A gear pinion runs in two 10 × 30 × 9 mm bearings inside an aluminium housing. Please design the part that holds their outer rings in, against about 2 kN of thrust at peak torque.

Take the rear bearing's outer face as zero and measure backwards. The 30 mm bearing bore ends at 1.5 mm. An M33 × 1.5 thread in the housing runs from 4.5 to 15 mm. At 15 mm a wider room with a turning gear begins, and your part must stay out of it.

On the shaft, a lock nut 18 mm in diameter turns between 0 and 5 mm. Touch the bearing only outside a 23 mm diameter, well clear of its turning inner ring. The part is tightened and undone from the rear, past the 10 mm shaft, with a pin socket. On one of the three drives a 19 mm coupling on the shaft takes the gear's place, and the part and the socket must pass over it. Grease is present. Three per robot, 360 a year.

The thread starts 4.5 mm behind the bearing, so the nut needs a nose to reach it. The nose is 29.5 mm in diameter and 7 mm long, and it slides into the 30 mm bore. Behind it come 7 mm of M33 × 1.5 thread. At 14 mm overall, the nut ends 1 mm short of the gear room.

The bore is 21 mm, which clears the 18 mm lock nut by 1.5 mm all round and the 19 mm coupling by 1 mm. At the front it opens to 24 mm for 2 mm, so only the outer ring is touched. Between the chamfers, the face left from 25 to 28.5 mm has 147 mm², and 2 kN gives 14 MPa.

Thread and clamping face are turned in one chucking, because a tilted face would cock the bearing. Four 2.5 mm holes, 4 mm deep on a 26 mm circle, take the pin socket. The 42CrMo4 steel keeps them from tearing.

Nothing in the nut's shape stops it from working loose as the drive reverses. Both threads are therefore degreased, the housing's before the bearings go in, so that no solvent reaches them. The nut's thread then gets a low-strength thread locker, which the pin socket can still break. It goes on the nut and not in the housing, so that the surplus is wiped off at the rear, away from the bearing.

CAD program (OpenSCAD, mm):

```openscad
// Ring nut. Its clamping face, the brief's zero, lies at z = -42, and the rear is toward -z.

$fn = 96;
eps = 0.01;

EDGE = 0.5;
DRILL_POINT = 140;

SPUR_WHEEL_Z1 = -58;
PINION_BEARING = [10, 30, 9];  // bore, outside diameter, width
SLEEVE_LENGTH = 20;
SLEEVE_D = PINION_BEARING[1];
COLLAR_Z = -4;
SLEEVE_FRONT = COLLAR_Z - PINION_BEARING[2];
SLEEVE_BACK = SLEEVE_FRONT - SLEEVE_LENGTH;
NUTS_Z = SLEEVE_BACK - PINION_BEARING[2];
TAIL_Z = SPUR_WHEEL_Z1 + 1;
RING_RELIEF = 24;
RING_THREAD = 33;  // degreased, and fitted with a low-strength thread locker
RING_THREAD_Z = [TAIL_Z + 1, NUTS_Z - 7];
RING_BORE = 21;
RELIEF_Z = NUTS_Z - 2;

HOLE_COUNT = 4;
HOLE_CIRCLE = 26;
HOLE_D = 2.5;
HOLE_DEPTH = 4;

// The half section as (radius, z), with its square outer corners chamfered.
module profile() {
    thread = RING_THREAD / 2;
    nose = (SLEEVE_D - 0.5) / 2;
    relief = RING_RELIEF / 2;
    bore = RING_BORE / 2;
    rear = RING_THREAD_Z[0];
    shoulder = RING_THREAD_Z[1];

    polygon([
        [bore + EDGE, rear],
        [thread - EDGE, rear],
        [thread, rear + EDGE],
        [thread, shoulder - EDGE],
        [thread - EDGE, shoulder],
        [nose, shoulder],
        [nose, NUTS_Z - EDGE],
        [nose - EDGE, NUTS_Z],
        [relief + EDGE, NUTS_Z],
        [relief, NUTS_Z - EDGE],
        [relief, RELIEF_Z],
        [bore + EDGE, RELIEF_Z],
        [bore, RELIEF_Z - EDGE],
        [bore, rear + EDGE]
    ]);
}

// A blind hole that rises from z = 0 and ends in a drill point.
module drilled(d, depth) {
    point = d / 2 / tan(DRILL_POINT / 2);
    rotate_extrude()
        polygon([[0, -eps], [d / 2, -eps], [d / 2, depth], [0, depth + point]]);
}

difference() {
    rotate_extrude() profile();

    // for a pin socket
    for (k = [0 : HOLE_COUNT - 1])
        rotate([0, 0, k * 360 / HOLE_COUNT])
            translate([HOLE_CIRCLE / 2, 0, RING_THREAD_Z[0]])
                drilled(HOLE_D, HOLE_DEPTH);
}
```
